The ram of a wheel dolly lies inside its own oil tank. This part closes the rod end of both tubes and holds the screwed gland. Distances are from its inner end.

1. Ram tube: 42.4 mm outside, 34.9 mm bore; enters 10 mm.
2. Tank tube: 56.9 mm inside; laps the outside by 10 mm.
3. Feed pipe: 5 mm outside, centred 14 mm across and 20 mm up from the axis; enters 10 mm. Its oil must reach the ram's bore round the gland's 27 mm nose.
4. Gland: a 36.95 mm land with an O-ring at 24 to 29 mm, an M40 × 1.5 thread from 35 to 45 mm, and a flange that seats at 48 mm.
5. Pressure: 280 bar, which pushes the gland out with 22 kN.
6. All three tubes are joined permanently and oil-tight.
7. 1,000 a year.

Three tubes meet in one piece, and no torch could reach the feed pipe between the other two. So all joints are copper-brazed in one heat, with sockets 0.1 mm over their tubes to draw the copper in. S355 takes that well.

The body is turned to 56.8 mm, to fit the tank tube, and is 48 mm long. From the gland end it has the M40 × 1.5 thread with a runout groove, a 2 mm lead-in that protects the O-ring, and a 37 mm sealing bore.

The feed pipe lies outside that bore. A 4 mm drilling carries its oil on to an inner groove, 4 mm wide and 50 mm in diameter, which opens to the space round the nose. The groove leaves a 3.4 mm wall, and 2.0 mm where the drilling runs into it. This wall carries more than the gland's 22 kN, as the oil also pushes on the groove's side: 280 bar between the 50 mm groove and the 19 mm rod is 47 kN. Over the wall's ring that is a mean of 82 MPa, which S355 bears.

The sockets for ram tube and feed pipe are bored and drilled last, from the inner end.

The model, in OpenSCAD:

```openscad
// Ram head. Its inner groove leads the oil from the feed pipe to the rod side of the piston.
//
// The inner end is at z = 0. Across is x and up is y, so FEED_Y is used as x and FEED_Z as y.

$fn = 96;

FEED_Y = -14;
FEED_Z = 20;
PORT = 4;
RAM_D = 42.4;
RAM_WALL = 3.75;
TANK_D = 60.325;
TANK_WALL = 1.7;
PIPE_D = 5;
RAM_LAP = 10;
BRAZE_GAP = 0.1;
RAM_BORE = RAM_D - 2 * RAM_WALL;
RING_W = 4;
HEAD_D = TANK_D - 2 * TANK_WALL - BRAZE_GAP;
HEAD_L = 48;
HEAD_BORE = 37;
HEAD_GROOVE = 50;
HEAD_GROOVE_Z = 14;
HEAD_THREAD = 40;
HEAD_THREAD_L = 16;
eps = 0.01;

module drill(x, y, d, depth, point = false) {
    translate([x, y, 0])
        rotate_extrude()
            polygon([
                [0, -eps], [d / 2, -eps], [d / 2, depth],
                [0, depth + (point ? 0.3 * d : 0)],
            ]);
}

// A ring between two diameters, centred on z.
module groove(z, width, inner, outer) {
    translate([0, 0, z])
        linear_extrude(width, center = true)
            difference() {
                circle(d = outer);
                circle(d = inner);
            }
}

thread = HEAD_L - HEAD_THREAD_L;

difference() {
    rotate_extrude()
        polygon([
            [HEAD_D / 2, 0], [HEAD_D / 2, HEAD_L],
            [HEAD_THREAD / 2, HEAD_L], [HEAD_THREAD / 2, thread],
            [HEAD_BORE / 2 + 0.7, thread], [HEAD_BORE / 2, thread - 2],
            [HEAD_BORE / 2, RAM_LAP + 3], [RAM_BORE / 2, RAM_LAP],
            [(RAM_D + BRAZE_GAP) / 2, RAM_LAP], [(RAM_D + BRAZE_GAP) / 2, 0],
        ]);
    groove(HEAD_GROOVE_Z + RING_W / 2, RING_W, RAM_BORE, HEAD_GROOVE);
    groove(thread + RING_W / 2, RING_W, RAM_BORE, HEAD_THREAD + 0.5);
    drill(FEED_Y, FEED_Z, PIPE_D + BRAZE_GAP, RAM_LAP);
    drill(FEED_Y, FEED_Z, PORT, HEAD_GROOVE_Z + RING_W - 1, point = true);
}
```
